- Two per motor, 100,000 a year. Each carries one 230 V winding: 11,000 turns of 0.04 mm wire, about 0.05 mm over the enamel.
- Datum: lower face and the rotor's axis; 0° points to the right, the lead outlet is at 90°.
- It sits between two steel pole plates 8.78 mm apart, each 0.91 mm thick. Their claws fill the middle out to 11.9 mm radius at the roots.
- It sets the plates' angle by 2.5 mm holes at 20.5 mm radius: 180° below, 345° above. Beyond each plate lies either a second one with a matching hole, the two together at least 1.82 mm thick, or free space.
- The can's bore is 48.18 mm.
- Towards the outlet the plates stop at a straight edge 18.7 mm from the axis, which faces 82.5°, not 90°. A hood 14 mm wide leaves room there for two solder posts, 0.8 mm square, 4.5 mm apart.
- Mains insulation, warm coil, must not feed a flame.

Mains on a warm coil calls for a flame-retardant plastic that stays stiff and takes soldering at its posts: PBT with 30% glass, V0 grade, injection moulded round the two posts.

The tube runs from 12.1 to 13.2 mm radius, clear of the claws. Flanges reach 22.2 mm, and the groove is 6.18 mm wide at the tube. Wound to 18.6 mm radius, it offers 6.18 × 5.4 = 33 mm²; the wire needs 11,000 × 0.05² = 27.5 mm².

The posts sit in a lug outside the groove, so the wire keeps the whole width. The flange on that side is 1.5 mm thick against 1.1 mm, to carry the lug. A slot 0.6 mm deep in it takes the winding's start out clear of the layers above.

One 2.3 mm peg on each face keys the plates. At 1.7 mm long it passes its own plate and enters the next, where there is one, without reaching through 1.82 mm. Two slides form the groove, and both flanges thin outwards to release them.

The model, in CadQuery:

```python
"""Bobbin. The terminal lug carries the thicker flange outward and away from the groove, so that the wire has the groove's whole width."""

import cadquery as cq

SHEET = 0.91
FLOOR_Z = 2.8
GEAR_PLATE_Z = 24
STACK_H = (GEAR_PLATE_Z - FLOOR_Z) / 2
BOBBIN_H = STACK_H - 2 * SHEET
CLAWS = 6
POLE = 180 / CLAWS
SKEW = POLE / 4  # of the plates on their bobbin: back to back, the two stacks stand half a pole apart
PEG_R = 20.5
PEG_D = 2.3
PEG_H = 1.7
PEG_LEAD = 0.4
TOP_PEG = -2 * SKEW
BOBBIN_BORE = 12.1
TUBE_R = 13.2
FLANGE_R = 22.2
FLANGE = 1.1
LUG_FLANGE = 1.5
LUG_W, LUG_Y, START_X, START_W, START_DEPTH = 12.4, (20.2, 25.2), -2.2, 0.8, 0.6
TERMINAL_W, TERMINAL_L, TERMINAL_PITCH, TERMINAL_Y = 0.8, 6, 4.5, 22.4
TERMINALS = [(x, TERMINAL_Y, (LUG_FLANGE - SHEET) / 2) for x in (0, TERMINAL_PITCH)]  # the winding's start and end


def make_terminals():
    return (
        cq.Workplane("XY")
        .pushPoints(TERMINALS)
        .box(TERMINAL_W, TERMINAL_L, TERMINAL_W, centered=(True, False, True))
    )


taper = 0.2
bobbin = (
    cq.Workplane("XZ")
    .polyline([
        (BOBBIN_BORE + 0.1, 0), (FLANGE_R, 0), (FLANGE_R, LUG_FLANGE - taper), (TUBE_R, LUG_FLANGE), (TUBE_R, BOBBIN_H - FLANGE),
        (FLANGE_R, BOBBIN_H - FLANGE + taper), (FLANGE_R, BOBBIN_H), (BOBBIN_BORE, BOBBIN_H),
    ])
    .close()
    .revolve(360, (0, 0, 0), (0, 1, 0))
    .edges(cq.selectors.RadiusNthSelector(2))  # the groove's corners, at TUBE_R
    .fillet(0.4)
)

# terminal lug
lug = (
    cq.Workplane("XY", origin=(0, sum(LUG_Y) / 2, -SHEET))
    .rect(LUG_W, LUG_Y[1] - LUG_Y[0])
    .extrude(SHEET + LUG_FLANGE - taper)
)
bobbin = bobbin.union(lug)

# the winding's start lies in this slot, clear of the layers
start = (
    cq.Workplane("XY", origin=(START_X, TUBE_R, LUG_FLANGE - START_DEPTH))
    .box(START_W, LUG_Y[1], 2 * START_DEPTH, centered=(True, False, False))
)
bobbin = bobbin.cut(start)

# pegs key the pole plates
bottom_peg = (
    cq.Workplane("XY", origin=(-PEG_R, 0, 0))
    .circle(PEG_D / 2)
    .extrude(-PEG_H)
    .faces("<Z")
    .chamfer(PEG_LEAD)
)
top_peg = (
    cq.Workplane("XY", origin=(PEG_R, 0, BOBBIN_H))
    .circle(PEG_D / 2)
    .extrude(PEG_H)
    .faces(">Z")
    .chamfer(PEG_LEAD)
    .rotate((0, 0, 0), (0, 0, 1), TOP_PEG)
)
bobbin = bobbin.union(bottom_peg).union(top_peg)

# the posts are moulded in
bobbin = bobbin.cut(make_terminals())

result = bobbin
```
